The arm of a pipetting robot reaches forward from a carriage that runs across the machine. Design the plate between them. Positions are right/up in mm from the middle of the carriage's front face.

The carriage is 92 x 44 mm, with M5 threads, 6 mm deep, on 50 x 32 mm. The arm's end is 25 mm wide, centred on 45.5, with M5 threads at 45.5/-12 and 45.5/15. Its 4 mm dowels stand out 5 mm at 37.5/-3 and 53.5/6. A belt jaw behind the plate, level with the carriage's face, has M3 threads at ±7.5/-32; the belt pulls with 57 N.

Buffers of 8 mm stop the travel. They touch at -44.5/-11 and 58/-11, 5 mm in front of the carriage's face. The arm's tail passes over at 27, with a 4.5 mm fillet at its root.

A tip is pushed up with 25 N, 331 mm in front. The arm is fitted to the plate first. 300 a year.

Arm, belt and end stops all act on the carriage through this plate. I mill it from aluminium 6061-T6 and anodise it black. It is 102.5 mm wide, 60 mm high and 10 mm thick.

The width comes from the buffers: the plate's own ends strike them, at half its thickness. The top edge stays 0.5 mm below the fillet of the arm's tail, and the lower edge covers the belt jaw.

The arm sits beside the carriage's middle, so a tip's push twists the plate between them. Across the counterbores of the carriage's screws 41 mm of height remains, and the stress is about 25 x 331 / (0.24 x 41 x 10²) = 8.4 MPa.

The arm's screws go in from behind, where the carriage then partly covers them. Their heads are therefore sunk 5.5 mm. The carriage's screws go in from the front, in 5 mm counterbores.

Screws alone would let the arm turn within their clearance. Two 4.02 mm holes on the dowels fix its place and keep it upright.

The model, in CadQuery:

```python
"""X plate.

x runs to the right, y to the back and z up.
The middle of the carriage's front face is at (-33, 450, 197).
"""

import math
import cadquery as cq

BOTH = (-1, 1)
OPENING_HALF = 224
X_GUIDE_ALONG, X_GUIDE_ACROSS = 50, 32
X_TRAVEL = (-38, 291.5)
BELT_PITCH = 2
X_TEETH = 50
X_BELT_Z, X_RAIL_Z = 154, 197
X_PITCH_R = X_TEETH * BELT_PITCH / math.tau
JAW_SCREW_Z = -5
BUFFER_H = 8
ARM_X = -100.5
ARM_T = 25
X_PLATE_Y, X_BLOCK_X = (440, 450), -33
X_PLATE_X = (BUFFER_H - OPENING_HALF - X_TRAVEL[0] - ARM_X, ARM_T)
X_PLATE_Z = (159, 219)
ARM_DOWELS = [(4.5, 194), (20.5, 203)]
X_RUN_Z = X_BELT_Z + X_PITCH_R
CLEARANCE = {3: 3.4, 5: 5.5}
CAP_HEAD = {5: 8.5}

front = cq.Workplane("XZ", origin=(0, X_PLATE_Y[0], 0))
block_face = cq.Workplane("XZ", origin=(X_BLOCK_X, X_PLATE_Y[0], X_RAIL_Z))
back = cq.Workplane("ZX", origin=(0, X_PLATE_Y[1], 0))  # local x is z, local y is x

plate = (
    cq.Workplane("XY", origin=(X_PLATE_X[0], X_PLATE_Y[0], X_PLATE_Z[0]))
    .box(
        X_PLATE_X[1] - X_PLATE_X[0],
        X_PLATE_Y[1] - X_PLATE_Y[0],
        X_PLATE_Z[1] - X_PLATE_Z[0],
        centered=False,
    )
    # X block screws
    .copyWorkplane(block_face)
    .rarray(X_GUIDE_ALONG, X_GUIDE_ACROSS, 2, 2)
    .cboreHole(CLEARANCE[5], CAP_HEAD[5] + 1, 5)
    # Arm screws
    .copyWorkplane(back)
    .pushPoints([(z, ARM_T / 2) for z in (185, 212)])
    .cboreHole(CLEARANCE[5], CAP_HEAD[5] + 1, 5.5)
    # X jaw screws
    .copyWorkplane(front)
    .pushPoints([(X_BLOCK_X + s * 7.5, X_RUN_Z + JAW_SCREW_Z) for s in BOTH])
    .hole(CLEARANCE[3])
    # Arm dowels
    .copyWorkplane(front)
    .pushPoints(ARM_DOWELS)
    .hole(2 * 2.01)
)

result = plate
```
